A ferritic steel strip, 76 mm wide and 0.1 thick, closes a linear axis and must be led up and over the moving slide, with nothing touching its outer face. From the slide's middle its underside runs level at 61.7 mm above the bed out to 45 mm, then bends down and back level with 60 mm radii to reach 49.9 mm at 97 mm; it is flat when free and needs about 5.7 N to stay down in the lower bend. Below it are a bridge 58.5 mm high that ends at 60 mm, two ribs 42.6 mm high with M3 threads at 68 mm along and 24.3 mm either side, and a belt clamp with its screw, 37.6 mm wide, that reaches 49.7 mm high between 66 and 77 mm; the part slides under the strip for 5,000 km, and 4,000 are needed a year.

The strip may only be touched from below, so it can't be pressed into the lower bend. It has to be drawn there, and ferritic steel lets magnets do it.

The part is a ramp whose top follows the strip's path. It is moulded in PA6, which slides well on steel. Pockets in the lower bend take six block magnets, 0.7 mm under the strip, for an estimated 8 N. Two more pockets on the crown hold the strip 0.5 mm above their magnets. These depths leave room for wear.

The ramp is 59 mm wide and hollow from below, with a 2 mm skin. That keeps the moulding even and leaves room for the belt clamp. A tongue, 2 mm thick with a 3 mm rim, reaches over the bridge. Two bosses stand on the ribs, with their screw heads sunk well below the strip.

The part in FreeCAD (millimetres):

```python
"""Strip deflector. A ramp for the strip, in the slide's coordinates."""

import math
import FreeCAD as App
import Part
from FreeCAD import Vector

SIDES = (1, -1)
CLEAR = {3: 3.4, 4: 4.5}  # ISO 273, medium
MAGNET_L, MAGNET_W, MAGNET_H = 20, 4, 2
PROFILE_H = 50
RAIL_Z = 11.5
CARRIAGE_H = 16
PLATE_Z = RAIL_Z + CARRIAGE_H
NECK_Z = 42.6
BRIDGE_Z = 58.5
BRIDGE_X = 60
STRIP_W = 76
STRIP_T = 0.1
STRIP_Z = PROFILE_H - STRIP_T
HUMP_X, HUMP_H, HUMP_R = 45, 11.8, 60  # its way through the slide
HUMP_ANGLE = math.acos(1 - HUMP_H / (2 * HUMP_R))
HUMP_RUN = 2 * HUMP_R * math.sin(HUMP_ANGLE)
RAMP_X0, RAMP_X1, RAMP_W, RAMP_WALL = 17, 88, 59, 2
RAMP_H = STRIP_Z + HUMP_H - NECK_Z
RAMP_INSET = RAMP_H * math.tan(math.radians(1))  # the draft of its sides, at the top
RAMP_SCREW_X = 68
RAMP_SCREW_Y = 24.3
RAMP_SINK_D = 6.2
RAMP_SCREWS = [(RAMP_SCREW_X, side * RAMP_SCREW_Y) for side in SIDES]
MAGNET_ROWS = {22: 1, 80: 3}  # x and count, poles alternating: they hold the strip on the ramp's crown and in its hollow
MAGNET_Y = 17
CROWN_SUNK, HOLLOW_SUNK = 0.5, 0.7  # the magnets lie so far under the strip, with room for their glue and for the ramp's wear


def extrude_both(wire, amount):
    """A solid from a closed wire in the XZ plane, so far to each side of it."""
    face = Part.Face(wire)
    face.translate(Vector(0, -amount, 0))
    return face.extrude(Vector(0, 2 * amount, 0))


def polygon_xz(points):
    """A closed polygon in the XZ plane."""
    return Part.makePolygon([Vector(x, 0, z) for x, z in points + points[:1]])


def hump_edges(above):
    """One flank of the strip's way through the slide, from its crown outward, so far above the strip's underside."""
    crown, foot = STRIP_Z + HUMP_H + above, STRIP_Z + above
    bend = HUMP_R + above - STRIP_T / 2
    back = 2 * HUMP_R - bend

    def over(angle):
        return Vector(HUMP_X + bend * math.sin(angle), 0, crown - bend * (1 - math.cos(angle)))

    def out(angle):
        return Vector(HUMP_X + HUMP_RUN - back * math.sin(angle), 0, foot + back * (1 - math.cos(angle)))

    return [
        Part.LineSegment(Vector(0, 0, crown), over(0)).toShape(),
        Part.Arc(over(0), over(HUMP_ANGLE / 2), over(HUMP_ANGLE)).toShape(),
        Part.Arc(over(HUMP_ANGLE), out(HUMP_ANGLE / 2), out(0)).toShape(),
    ]


def under_strip(gap):
    """All that lies at least gap under the strip, on the +x side of the slide."""
    rest = Part.makePolygon([
        Vector(HUMP_X + HUMP_RUN, 0, STRIP_Z - gap),
        Vector(HUMP_X + HUMP_RUN, 0, PLATE_Z),
        Vector(0, 0, PLATE_Z),
        Vector(0, 0, STRIP_Z + HUMP_H - gap),
    ])
    return extrude_both(Part.Wire(hump_edges(-gap) + rest.Edges), STRIP_W / 2)


def ramp_slope(x):
    """On the crown or in the hollow."""
    return math.asin((HUMP_X + HUMP_RUN - x) / HUMP_R) if x > HUMP_X else 0


def magnet_seats(x):
    """The floors of the two pockets at x."""
    rise, sunk = (HUMP_R * (1 - math.cos(ramp_slope(x))), HOLLOW_SUNK) if x > HUMP_X else (HUMP_H, CROWN_SUNK)
    tilt = App.Rotation(Vector(0, 1, 0), math.degrees(ramp_slope(x)))
    down = App.Placement(Vector(0, 0, -MAGNET_H - sunk), App.Rotation())
    return [App.Placement(Vector(x, side * MAGNET_Y, STRIP_Z + rise), tilt) * down for side in SIDES]


def sink_magnet_pockets(part, wall=0):
    """Cuts room for the magnets, and so much round them, from the part. The uphill sides stand upright, for the mould."""
    for x, count in MAGNET_ROWS.items():
        half, high = count * MAGNET_W / 2 + 0.2 + wall, 2 * MAGNET_H
        uphill = -half - (high + wall) * math.tan(ramp_slope(x) + math.radians(1))
        for seat in magnet_seats(x):
            profile = polygon_xz([(-half, -wall), (half, -wall), (half, high), (uphill, high)])
            pocket = extrude_both(profile, MAGNET_L / 2 + 0.15 + wall)
            part = part.cut(pocket.transformed(seat.toMatrix()))
    return part


def rounded_outline(inset, z):
    """The ramp's outline with its rounded corners, drawn in by inset."""
    r = 1.5
    x0, x1, y = RAMP_X0 + r, RAMP_X1 - r, RAMP_W / 2 - r
    arcs = []
    for cx, cy, start in [(x1, y, 0), (x0, y, 90), (x0, -y, 180), (x1, -y, 270)]:
        angles = [math.radians(start + turn) for turn in (0, 45, 90)]
        arcs.append([Vector(cx + (r - inset) * math.cos(a), cy + (r - inset) * math.sin(a), z) for a in angles])
    edges = []
    for i, arc in enumerate(arcs):
        edges.append(Part.Arc(*arc).toShape())
        edges.append(Part.LineSegment(arc[2], arcs[(i + 1) % 4][0]).toShape())
    return Part.Wire(edges)


def hollow_outline(inset, z):
    """The outline of the room inside the ramp, drawn in by inset."""
    x0, x1 = RAMP_X0 + RAMP_WALL + inset, RAMP_X1 + RAMP_WALL - inset
    y = RAMP_W / 2 - RAMP_WALL - inset
    return Part.makePolygon([Vector(x0, -y, z), Vector(x1, -y, z), Vector(x1, y, z), Vector(x0, y, z), Vector(x0, -y, z)])


def deflector_blank():
    """The ramp, still solid, with the sinks for its screws' heads and the magnets' pockets."""
    blank = Part.makeLoft([rounded_outline(0, NECK_Z), rounded_outline(RAMP_INSET, NECK_Z + RAMP_H)], True, True)
    blank = blank.common(under_strip(0.03))
    for x, y in RAMP_SCREWS:
        blank = blank.cut(Part.makeCone(RAMP_SINK_D / 2, RAMP_SINK_D / 2 + 0.2, RAMP_H, Vector(x, y, NECK_Z + RAMP_WALL)))
    return sink_magnet_pockets(blank)


heel = BRIDGE_X + 0.5
ramp = deflector_blank()

# its tongue lies over the slide's bridge
bridge = polygon_xz([(0, NECK_Z), (heel + 0.3, NECK_Z), (heel, BRIDGE_Z + 0.1), (0, BRIDGE_Z + 0.1)])
ramp = ramp.cut(extrude_both(bridge, RAMP_W))

hollow = Part.makeLoft([hollow_outline(0, NECK_Z), hollow_outline(RAMP_INSET, NECK_Z + RAMP_H)], True, True)
hollow = hollow.common(under_strip(RAMP_WALL))
for x, y in RAMP_SCREWS:  # bosses
    hollow = hollow.cut(Part.makeCone(RAMP_SINK_D / 2 + 1.4, RAMP_SINK_D / 2 + 1.7, RAMP_H, Vector(x, y, NECK_Z)))
hollow = sink_magnet_pockets(hollow, wall=1.2)
ramp = ramp.cut(hollow)

for x, y in RAMP_SCREWS:
    ramp = ramp.cut(Part.makeCylinder(CLEAR[3] / 2, RAMP_WALL, Vector(x, y, NECK_Z)))

result = ramp.removeSplitter()
Part.show(result)
```
